- Job: carry a delivery robot's upper goods bay, and close the front between the two bays, where guests can see in.
- Datum: lower edge of the upper liner's mouth, z = 0, y = 0 and running inward.
- The upper liner is 278 wide and 330 deep, and its underside rises by 1 degree to the back. It holds 10 kg.
- The lower liner's top edge is at z = -92.5.
- Uprights: faces at x = ±143.5, M4 threads at y = 119 and 137, z = 22.
- A sheet wall 1.9 thick stands across the back, front face at y = 340. It may be slotted, but no tool reaches it from below.
- Door brackets slide past the sides, so nothing may go beyond x = ±144.
- 2,000 a year. Surfaces in view are white.

Shelf and front panel can be one sheet, which saves a joint in the place that guests see. It is 1.9 mm 5052-H32, laser-cut, bent and powder coated white.

The front edge turns down by 91.5 mm and ends 1 mm above the lower liner. This bend also stiffens the free front of the shelf, which reaches well ahead of the screws.

Flanges 32 mm high rise at the sides and take two screws each. Their outer faces are at x = ±143.5, inside the door brackets' path.

At the back no screw could be tightened, so two tongues, 40 mm wide, pass through slots in the wall and rest there. They project 5 mm behind it. With 100 N at the middle of the bay, 165 mm in, they carry only 100 x 37 / 213 = 17 N together. The uprights take the rest. The pan is set at 1 degree, so the liner lies flat on it.

CAD program (build123d, mm):

```python
"""Middle plate."""

from build123d import *

X, Y, Z = Vector(1, 0, 0), Vector(0, 1, 0), Vector(0, 0, 1)
SIDES = (1, -1)
HANGING = (Align.CENTER, Align.CENTER, Align.MAX)
LENGTH = 490
SEAM = 1
DRAFT = 1
MEDIUM = 1.9
CLEAR = {2: 2.4, 3: 3.4, 4: 4.5, 5: 5.5, 6: 6.6}
POST = (20, 30)
POST_WING = (35, 2.5)
POST_X, POST_Y = 168, (-160, 135.5)
BAY = (278, 272)
BAY_Y, BAY_Z = -217, (420.5, 785)
BULKHEAD_Y = POST_Y[1] - POST[1] / 2 + POST_WING[1]
TONGUE_X, TONGUE_W = 80, 40
CHANNEL = (49, 42)
CHANNEL_Y = -112
SHELF_X, SHELF_SCREW_Y, SHELF_SCREW_UP = POST_X - CHANNEL[0] / 2, (-98, -80), 22


def at(point, way=Z, across=None):
    """A place whose z axis points along way, and whose x axis along across."""
    return Location(Plane(origin=point, z_dir=way, x_dir=across or (Y if abs(Vector(way).X) > 0.9 else X)))


def block(place, size, radius, height, taper=0):
    """A rounded block that stands on a place and narrows by taper."""
    with BuildPart() as part:
        with BuildSketch(Plane(place)):
            RectangleRounded(*size, radius)
        extrude(amount=height, taper=taper)
    return part.part


def bent(plane, path, t, width, radius=None):
    """Sheet that lies to the left of a path of square corners; its inside radius is t unless another is given."""
    path, radius = [Vector(p) for p in path], radius or t
    ways = [(b - a).normalized() for a, b in zip(path, path[1:])]
    lefts = [Vector(), *(Z.cross(way) * t for way in ways), Vector()]
    other = [p + a + b for p, a, b in zip(path, lefts, lefts[1:])]
    with BuildPart() as part:
        with BuildSketch(plane) as section:
            Polygon(*path, *other[::-1], align=None)
            for k in range(1, len(path) - 1):
                inside, outside = (other[k], path[k]) if ways[k - 1].cross(ways[k]).Z > 0 else (path[k], other[k])
                fillet(section.vertices().sort_by_distance(outside)[0], radius + t)
                fillet(section.vertices().sort_by_distance(inside)[0], radius)
        extrude(amount=width / 2, both=True)
    return part.part


def flange(corner, out, up, width, height, t):
    """A flange with rounded tips. corner: the middle of its outside corner; the sheet ends 2 t short of it."""
    with BuildPart() as part:
        add(bent(Plane(corner, x_dir=out, z_dir=out.cross(up)), [(-3 * t, 0), (0, 0), (0, height)], t, width))
        fillet(part.edges().filter_by(Axis((0, 0, 0), out)).group_by(Axis((0, 0, 0), up))[-1], 4)
    return part.part


def holes(points, d, z=0, way=Z, reach=None):
    """Cuts round holes in the piece being built: right through, or reach to each side of the points."""
    with Locations(*[at(p if len(p) == 3 else (*p, z), way) for p in points]):
        Cylinder(d / 2, 2 * (reach or 2 * LENGTH), mode=Mode.SUBTRACT)


SHELVES = [Location((0, BAY_Y, z - BAY[1] / 2), (DRAFT, 0, 0)) for z in BAY_Z]  # they slope with the liners' floors
SHELF_SCREWS = [(y, z - BAY[1] / 2 + SHELF_SCREW_UP) for z in BAY_Z for y in SHELF_SCREW_Y]


def shelf_pan(bay, front, rear):
    """A pan between the drive channels; its top lies on z = 0 and the liner's mouth at y = 0."""
    start = CHANNEL_Y - BAY_Y
    with BuildPart() as pan:
        with Locations((0, (front + rear) / 2)):
            Box(2 * SHELF_X - 4 * MEDIUM, rear - front, MEDIUM, align=HANGING)
        add([flange((s * SHELF_X, (start + rear) / 2 - 25, -MEDIUM), X * s, Z, rear - start + 40, SHELF_SCREW_UP + 10, MEDIUM) for s in SIDES])
        holes([tuple((SHELVES[bay].inverse() * Pos(0, y, z)).position) for y, z in SHELF_SCREWS[2 * bay:2 * bay + 2]], CLEAR[4], way=X)
    return pan.part


rear = BULKHEAD_Y - BAY_Y - 1
with BuildPart() as plate:
    add(shelf_pan(1, 2 * MEDIUM, rear))
    add(flange((0, 0, 0), -Y, -Z, 2 * SHELF_X - 4 * MEDIUM, BAY_Z[1] - BAY_Z[0] - BAY[1] - SEAM, MEDIUM))  # closes the front between the bays
    add([block(Pos(s * TONGUE_X, rear, -MEDIUM), (TONGUE_W, 16), 4, MEDIUM) for s in SIDES])  # tongues, borne by the bulkhead

result = plate.part
```
